A thin blow tube supports each label as it leaves a printer. This part carries the tube on the machine's base plate and feeds it with air.

- Base plate: aluminium, 10 mm thick, with a reamed 12 mm through hole
- Blow tube: 8 mm outside, standing out forward from the plate; its inner end lies 2 mm behind the plate's front face
- Seal: O-ring 5.5 × 1 mm on the tube's end
- Air: 2 bar, through an M5 fitting from the plate's rear, stud 3.5 mm long
- The user turns the tube to aim its jets, then locks it with a hexagon key
- The part itself must never turn in the plate
- 60 a year

The part must stay put while the tube turns in it, so it is pressed in. A 12.04 mm shank in the 12 mm hole has 0.04 mm of interference; its first millimetre tapers to 11.4 mm to start it straight. A 15 mm collar stops it against the plate's front.

Free-cutting steel turns cleanly and gives the small locking thread more strength than aluminium would. The finished piece is blackened.

The front bore is 8.1 mm and guides the tube over 9 mm. It ends 0.8 mm beyond the tube, which squeezes the 1 mm O-ring by a fifth. From there an M5 port runs to the rear for the fitting.

An M3 set screw through the 7 mm high collar locks the tube. The wall there is 3.45 mm, about seven turns of thread.

CAD program (build123d, mm):

```python
"""Tube adapter. Pressed into the base plate's lug; the blow tube turns in it and is locked by a set screw."""

import math
from collections import namedtuple
from build123d import *

BASE_T = 10
BLOW_D = 8
BLOW_SEAT = 2
PITCH = {2: 0.4, 2.5: 0.45, 3: 0.5, 4: 0.7, 5: 0.8, 6: 1, 7: 1, 12: 1.5, 16: 1.5}
Y = Vector(0, 1, 0)
CUT = Mode.SUBTRACT


def facing(at, way, x=None):
    """A place whose z points along way."""
    return Plane(Vector(at), x_dir=x, z_dir=way).location


def turned(profile, mode=Mode.ADD, start=0, sweep=360):
    """Revolves (radius, z) points about z."""
    with BuildSketch(Plane.XZ.rotated((0, 0, start))) as sketch:
        Polygon(*profile, align=None)
    revolve(sketch.sketch, Axis.Z, sweep, mode=mode)


Bore = namedtuple("Bore", "kind d at way depth through sink")


def tapped(d, at, way, depth, through=False):
    return Bore("tap", d, Vector(at), way, depth, through, None)


def pilot(hole):
    """Diameter and depth of the drill that goes before a tap or a reamer."""
    if hole.kind == "tap":
        return round(hole.d - PITCH[hole.d], 2), hole.depth + (0 if hole.through else 2 * PITCH[hole.d])
    if hole.kind == "ream":
        return round(hole.d - 0.2, 1) if hole.d < 13 else math.floor(4 * hole.d - 0.8) / 4, hole.depth + (0 if hole.through else 1)
    return hole.d, hole.depth


def drill(holes):
    """Cuts a table of holes."""
    cutters = []
    for hole in holes:
        d, depth = pilot(hole)
        side = [(hole.d / 2, 0)]
        if hole.sink:
            r, deep = hole.sink[0] / 2, hole.sink[1]
            side = [(r, 0), (r, deep), (hole.d / 2, deep)] if deep else [(r, 0), (hole.d / 2, r - hole.d / 2)]
        side.append((hole.d / 2, hole.depth))
        if depth > hole.depth:
            side += [(d / 2, hole.depth), (d / 2, depth)]
        with BuildPart() as cutter:
            turned([(0, 0), *side, (0, depth + (0 if hole.through else 0.3 * d))])
        cutters.append(facing(hole.at, hole.way) * cutter.part)
    for way in dict.fromkeys(tuple(hole.way) for hole in holes):
        add([c for c, hole in zip(cutters, holes) if tuple(hole.way) == way], mode=CUT)


COLLAR_H = 7
ADAPTER_PROFILE = [(5.7, -BASE_T), (6.02, 1 - BASE_T), (6.02, 0), (7.5, 0), (7.5, COLLAR_H - 0.5), (7, COLLAR_H)]
ADAPTER_SCREW = tapped(3, (0, -7.5, COLLAR_H / 2), Y, 3.9, True)

with BuildPart() as p:
    turned([(2.5, -BASE_T), *ADAPTER_PROFILE, (BLOW_D / 2 + 0.05, COLLAR_H), (BLOW_D / 2 + 0.05, -BLOW_SEAT - 0.8), (2.5, -BLOW_SEAT - 0.8)])
    drill([ADAPTER_SCREW])

result = p.part
```
